This ring keeps a shaft O-ring in its bore, on the vacuum side of a load lock feedthrough. It must come out by hand from outside when the O-ring is changed.

All lengths run from a shoulder in the housing:
- Inward, a lead-in narrows from 19.6 to 18 mm diameter over 1.4 mm, then the 18 mm bore goes on. The O-ring's room ends 2.5 mm in.
- Outward, a recess of 21 mm diameter. A retaining ring, bore 18.2 mm, has its inner face 1.8 mm out.
- The shaft, 13.95 mm, rocks inside and may sit 0.05 mm off centre. The ring must not touch it.

Air pressure pushes the O-ring against it with 10 N. Surroundings: 0.001 mbar, up to 80 °C, no brass, zinc or coating. Make 800 a year.

With 10 N to hold, strength decides nothing here. I turn it from bare 6061-T6, which is cheap to cut and clean in vacuum.

The nose is 2.5 mm long, to reach the O-ring's room. The lead-in takes up 1.4 mm of that, so 1.1 mm sits in the true bore and centres the ring. At 17.9 mm diameter it has 0.1 mm of play and slides out without a puller.

The 20.7 mm flange rests on the shoulder, so the nose cannot crush the O-ring. It is 1.5 mm thick, which leaves 0.3 mm under the retaining ring; that ring can then be wound in without force.

The bore is 14.4 mm, 0.22 mm clear of the shaft all round. With the gland 0.05 mm to one side and the shaft 0.05 mm to the other, more than 0.1 mm remains, so the sealing surface is not scratched.

The part in CadQuery (millimetres):

```python
"""Gland ring."""

import cadquery as cq

SEAL_BORE = 18
GLAND_BORE, GLAND_D, GLAND_T, GLAND_NOSE_L = 14.4, 20.7, 1.5, 2.5
GLAND_PLAY = 0.1

nose = (
    cq.Workplane("XY")
    .circle((SEAL_BORE - GLAND_PLAY) / 2)
    .circle(GLAND_BORE / 2)
    .extrude(GLAND_NOSE_L)
)
flange = (
    cq.Workplane("XY")
    .circle(GLAND_D / 2)
    .circle(GLAND_BORE / 2)
    .extrude(-GLAND_T)
)
gland = nose.union(flange)

result = gland
```
